- Closes the mains control box under the roof of a fan filter unit. With it on, a 12 mm test finger reaches nothing live; a technician can take it off with hand tools.
- Datum: the box's middle, at the roof's underside; z downward.
- Box: earthed steel, 200 mm long in x, 210 mm wide in y, 60 mm deep. It is open at both ends in y, and below between two flanges, each 28 mm wide, along x = ±100.
- Flanges: M4 threads at x = ±85, y = ±60.
- Motor socket, in one flange at x = -85, y = 0: its 16 x 21 mm bezel stands 2 mm below the flange and must stay reachable.
- Room: the housing's wall is at y = -121. A bearer runs along it in x, under the box: it reaches in to y = -73.5, and its top is 125 mm below the roof.
- The cover goes on from below, and must be earthed.
- Two people lift the unit, so weight counts.
- Clean air, 5 to 40 °C.
- 2,000 a year.

The box lacks a bottom and two ends, and a single U closes all three. I cut and fold it from 1 mm aluminium 5052-H32. Its 66,000 mm³ weigh 0.18 kg, against 0.52 kg in steel.

The base lies on the box's flanges. The upturned ends stand 212 mm apart inside, which leaves 1 mm at each side of the 210 mm box. The cover slips on from below, but not in a straight line: it goes up beside the bearer, then at least 34 mm across to under the box, then up. Between bearer and flanges there are 65 mm for its height of 60.7 mm. The ends stop 0.3 mm under the roof, and no gap comes near 12 mm.

That 1 mm is the inside radius of the cover's bends, and lets the base seat flat. With only 0.3 mm at each side, the flanges' square ends would land on the bends 0.3 mm too soon. Outside, the cover is 214 mm wide and clears the housing's wall by about 14 mm.

Four M4 screws go through 4.5 mm holes into the flanges. They also join the bare metal to the earthed box.

An 18 x 23 mm opening surrounds the motor socket with 1 mm to spare on each side. The motor can be unplugged with the cover in place, and the live parts stay shut in.

The model, in OpenSCAD:

```openscad
// Box cover. Its origin is the box's middle at the cover's underside, 61 mm below the roof; z is upward.

$fn = 96;

T = 1;
GAP = 0.3;
SIDE_GAP = T;  // the bends' inside radius, so that the flanges' square ends clear it
M4_HOLE = 4.5;
LENGTH = 1175;
BOX_L = 200;
BOX_W = 210;
BOX_H = 60;
COVER_HOLES = [170, 120];
SOCKET_X = -COVER_HOLES[0] / 2;
SOCKET_BEZEL = [16, 21];
COVER_SCREWS = [for (x = [-1, 1], y = [-1, 1]) [x * COVER_HOLES[0] / 2, y * COVER_HOLES[1] / 2]];
eps = 0.01;

// Area from back up to edge, with its two lower corners rounded.
module trough(half, back, edge, r) {
    hull() {
        for (x = [-1, 1])
            translate([x * (half - r), back + r]) circle(r);
        translate([-half, back + r]) square([2 * half, edge - back - r]);
    }
}

// Section of a U that is symmetric about the y axis.
module channel(half, back, edge, t = T) {
    radius = 2 * t;
    difference() {
        trough(half, back, edge, radius);
        trough(half - t, back + t, edge + eps, radius - t);
    }
}

// Holes along z, through every wall.
module holes(points, d) {
    for (p = points)
        translate(p) cylinder(d = d, h = LENGTH, center = true);
}

module rounded_rectangle(size, r) {
    offset(r) square([size[0] - 2 * r, size[1] - 2 * r], center = true);
}

difference() {
    rotate([90, 0, 90])
        linear_extrude(BOX_L, center = true)
            channel(BOX_W / 2 + SIDE_GAP + T, 0, BOX_H + T - GAP);
    holes(COVER_SCREWS, M4_HOLE);
    translate([SOCKET_X, 0, -eps])
        linear_extrude(T + 2 * eps)
            rounded_rectangle([SOCKET_BEZEL[0] + 2, SOCKET_BEZEL[1] + 2], 2);
}
```
